- Barrel of a disposable 5 mL syringe tip for a repeating pipette. Users must see the liquid and read whole millilitres.
- Datum: the flange's top and the barrel's axis.
- Pipette's foot: takes a flange 23.5 mm across and 4 mm thick, pushed in sideways at any rotation. The ledge under it lies outside 10.3 mm radius. A spring presses on the rim with about 11 N (estimate, to be tested), and its nose must drop 0.7 mm below the datum, 9 mm from the axis, to keep the tip in.
- Piston: 50 mm of travel for 5 mL, ending on a floor 68.8 mm down. Its lip is 0.08 mm larger than the bore and, with the piston down, seals 0.5 mm above the floor. A nose, 4 mm across and 12 mm long, enters the outlet passage.
- Dose: 100 µL per millimetre, mean within 1% at 20 °C.
- Load: 25 N from the piston.
- Reach: the bottom of tubes 45 mm deep and 7 mm across.
- Watery liquids and ethanol, 4 to 40 °C.
- Used once; far more than 15,000 a year.

At 100 µL per millimetre the bore needs 100 mm²; 11.28 mm gives 99.9 mm². An error of 0.02 mm on that diameter changes the dose by 2 × 0.02 / 11.28 = 0.35%.

The bore therefore has no draft. Half a degree would widen it by 0.44 mm a side over 50 mm, while the lip has only 0.04 mm a side to seal with. The mouth opens to 12.1 mm to lead the lip in.

Medical polypropylene suits water and ethanol, is translucent, and can be injection moulded in large numbers. The wall is 0.91 mm, and 0.76 mm under the engraved scale. At 25 N the pressure is 25 / 99.9 = 0.25 MPa, and the hoop stress under the scale 0.25 × 5.64 / 0.76 = 1.9 MPa.

The flange is a cup with 1.2 mm walls, which avoids a thick ring and gives the spring's nose a rim to drop behind. Four gussets stiffen it from below and stay within 10.2 mm radius, clear of the ledge.

The nozzle is 45.5 mm long and tapers from 6.3 to 3.2 mm, then to 1.8 mm over the last 2 mm, with a 0.9 mm outlet. Engraved ticks stand 10 mm apart, one per millilitre.

CAD program (CadQuery, mm):

```python
"""Tip barrel: Z runs up its axis from nozzle to flange, whose top is at Z = 8.5."""

import cadquery as cq

LEDGE_Z = 4.5
FLANGE_D, FLANGE_H, BARREL_D, BORE_D, BARREL_END, TIP_WALL = 23.5, 4, 13.1, 11.28, -61.5, 1.2
NOZZLE_D, NOZZLE_END_D, NOZZLE_END, OUTLET_D, ML, TICK_ARC = 6.3, 3.2, -107, 0.9, 10, 40


def turned(*points):
    """A solid of revolution about Z from (radius, z) points."""
    return cq.Workplane("XZ").polyline(points).close().revolve(360, (0, 0, 0), (0, 1, 0))


FLANGE_TOP, BARREL_FLOOR = LEDGE_Z + FLANGE_H, BARREL_END + TIP_WALL
TIP_BORE = [(0, NOZZLE_END), (OUTLET_D / 2, NOZZLE_END), (NOZZLE_END_D / 2 - 0.8, NOZZLE_END + 2), (NOZZLE_D / 2 - 0.9, BARREL_FLOOR), (BORE_D / 2, BARREL_FLOOR),
            (BORE_D / 2, LEDGE_Z), (BORE_D / 2 + 0.4, LEDGE_Z + TIP_WALL), (FLANGE_D / 2 - TIP_WALL, LEDGE_Z + TIP_WALL), (FLANGE_D / 2 - TIP_WALL, FLANGE_TOP), (0, FLANGE_TOP)]

r = BARREL_D / 2
barrel = turned((0, NOZZLE_END), (OUTLET_D, NOZZLE_END), (NOZZLE_END_D / 2, NOZZLE_END + 2), (NOZZLE_D / 2, BARREL_END), (r, BARREL_END),
                (r, LEDGE_Z), (FLANGE_D / 2, LEDGE_Z), (FLANGE_D / 2, FLANGE_TOP), (0, FLANGE_TOP))
barrel = barrel.edges("%CIRCLE").edges(cq.selectors.RadiusNthSelector(-1)).edges("<Z").fillet(0.15)
barrel = barrel.edges(">Z").fillet(0.6)

# Four gussets under the flange
for plane in ("XZ", "YZ"):
    gussets = (
        cq.Workplane(plane)
        .polyline([(-10.2, LEDGE_Z), (-7.6, LEDGE_Z - 6), (0.1 - r, LEDGE_Z - 11), (r - 0.1, LEDGE_Z - 11), (7.6, LEDGE_Z - 6), (10.2, LEDGE_Z)])
        .close()
        .extrude(0.5, both=True)
    )
    barrel = barrel.union(gussets)
barrel = barrel.cut(turned(*TIP_BORE))

# Graduation: an engraved tick every millilitre, on a line
ticks = (
    cq.Workplane("XZ")
    .pushPoints([(r, BARREL_FLOOR + 0.5 + i * ML) for i in range(6)])
    .rect(0.3, 0.5)
    .revolve(TICK_ARC, (0, 0, 0), (0, 1, 0))
    .rotate((0, 0, 0), (0, 0, 1), -TICK_ARC / 2)
)
line = (
    cq.Workplane("XZ")
    .pushPoints([(r, BARREL_FLOOR + 0.5 + 2.5 * ML)])
    .rect(0.3, 5 * ML + 0.5)
    .revolve(4, (0, 0, 0), (0, 1, 0))
    .rotate((0, 0, 0), (0, 0, 1), -TICK_ARC / 2 - 4)
)

result = barrel.cut(ticks).cut(line)
```
